Holding down a 2.8 kg battery pack is this part's job, in a robot that may be carried tilted or set down hard. A tray below already stops the pack fore and aft.

Datum: the face under the strap's feet, at the pack's centre; Y along the pack.

- Pack: 240 long (Y), 88 wide, 68 high.
- Foam pads, 3 thick when free, lie under and over it. Each must end up squeezed to 2. The lower one rests at the datum's height, level with the seats under the feet.
- Four M4 screws at X ±12, Y ±137 go down into fixed nuts. The seats there are 44 wide and end at Y ±146.
- Upward load: 80 N, about three times the pack's weight, spread by the upper pad.
- It also limits the pack's movement along Y.
- It must come off with a hex key for a battery change.
- 4,000 a year.

One strip over the pack, with a leg at each end, holds it down and stops it endways. It is 2 mm DC01, cut by laser, bent four times and zinc plated.

The height decides the squeeze. Pack and two pads of 2 mm make 68 + 4 = 72 mm, and that is the height inside. When the feet touch their seats the foam is right, whatever the torque on the screws.

The legs are 243 mm apart inside, 1.5 mm clear of the pack at each end. The strip fills the 44 mm seats. Taken as a simple beam, the top sees 80 x 243/8 = 2.4 N m, or 83 MPa on 44 x 2 mm; the legs relieve it further.

Over a 274 mm pitch four bends add up to some scatter, so the M4 screws pass 5.5 mm holes.

The part in build123d (millimetres):

```python
"""Battery strap."""

from build123d import *

SHEET_T = 2
BEND_R = 2
BATTERY = (88, 240, 68)
STRAP_W = 44
STRAP_FOOT = 146
STRAP_SCREWS = (24, 274)
PAD_SQUEEZED = 2
STRAP_Y = BATTERY[1] / 2 + 2.5


def strip(points, thickness=SHEET_T, radius=BEND_R):
    """The section of a bent strip, from the corners of its middle line."""
    with BuildSketch() as sketch:
        with BuildLine():
            FilletPolyline(points, radius=radius + thickness / 2)
        trace(line_width=thickness)
    return sketch.sketch


y, low, high = STRAP_Y, SHEET_T / 2, BATTERY[2] + 2 * PAD_SQUEEZED + SHEET_T / 2
with BuildPart() as part:
    extrude(Plane.YZ * strip([(-STRAP_FOOT, low), (-y, low), (-y, high), (y, high), (y, low), (STRAP_FOOT, low)]), amount=STRAP_W / 2, both=True)
    fillet(part.edges().filter_by(Axis.Z).filter_by(lambda e: abs(e.center().Y) > STRAP_FOOT - 0.1), 3)
    with GridLocations(*STRAP_SCREWS, 2, 2):
        Hole(2.75)

result = part.part
```
